The bearing of a swinging gripper jaw, 20,000 a year. The jaw is an aluminium plate 1.5 mm thick with a 7.0 mm hole. With heights taken from the plate's underside, a fixed steel journal of 4.93 mm passes through the hole, from an 8 mm collar whose top is 2.0 mm below to a retaining screw's head 7.15 mm above. The jaw swings by 120 degrees, dry, with up to 17 N sideways. Its tip is 52 mm from the axis and must not droop by more than 0.5 mm, or it no longer meets its partner squarely.

A bore only as long as the plate is thick would let the tip droop by 0.07 / 1.5 x 52 = 2.4 mm. The bush must be at least 7.3 mm long to meet 0.5 mm, so I use nearly all the height there is: 9.0 mm, with 0.15 mm of float under the screw. The droop is then 0.4 mm.

I turn it from free-cutting brass, which runs dry on steel; 17 N on 5 x 9 mm is only 0.4 MPa. Sleeve, seat and reamed 5.0 mm bore come from one set-up, so they share an axis.

The sleeve is 6.8 mm outside and enters the plate's hole freely from below. A seat knurled to 7.08 mm then presses in, up to a 9 mm flange, 2.0 mm thick. That flange sets the jaw's height and runs on the collar. Bore and sleeve have 0.3 mm lead-ins.

The model, in OpenSCAD:

```openscad
// Pivot bush. Its seat, drawn smooth but to be knurled, is pressed into the jaw plate from below, up to the flange, which runs on the journal's collar.

$fn = 96;

TYRE_R = 21.5;
AXLE_Z = TYRE_R;
MOTOR_H = 10;
BOARD_TOP = AXLE_Z - MOTOR_H / 2;
NUT_FLANGE_H = 0.5;
LEAD_IN = 0.3;
SHEET = 1.5;
SHORT_STANDOFF = 15;
LONG_STANDOFF = 17;
STANDOFF_Z = BOARD_TOP + NUT_FLANGE_H;
BOTTOM_Z = STANDOFF_Z + SHORT_STANDOFF;
TOP_Z = BOTTOM_Z + SHEET + LONG_STANDOFF;
HORN_T = 2.5;
JOURNAL_D = 5;
COLLAR_H = 1;
BUSH_D = 7;
BUSH_L = 9;  // a long bush keeps the driven jaw's tip level within 0.5
BUSH_GRIP = 0.08;
BUSH_SLEEVE_D = 6.8;
BUSH_FLANGE_D = 9;
SERVO_TIP = 11.5;
EAR_Z = TOP_Z + SHEET;
FOREARM_Z = EAR_Z - SERVO_TIP - HORN_T - SHEET;
BUSH_FLANGE_H = FOREARM_Z - BOTTOM_Z - SHEET - COLLAR_H;

BUSH_TOP = BUSH_L - BUSH_FLANGE_H;

bore = JOURNAL_D / 2;
seat = (BUSH_D + BUSH_GRIP) / 2;
sleeve = BUSH_SLEEVE_D / 2;
c = LEAD_IN;

module bush() {
    rotate_extrude()
        polygon([
            [bore, c - BUSH_FLANGE_H],
            [bore + c, -BUSH_FLANGE_H],
            [BUSH_FLANGE_D / 2, -BUSH_FLANGE_H],
            [BUSH_FLANGE_D / 2, 0],
            [seat, 0],
            [seat, SHEET + 0.5],
            [sleeve, SHEET + 1],
            [sleeve, BUSH_TOP - c],
            [sleeve - c, BUSH_TOP],
            [bore, BUSH_TOP]
        ]);
}

bush();
```
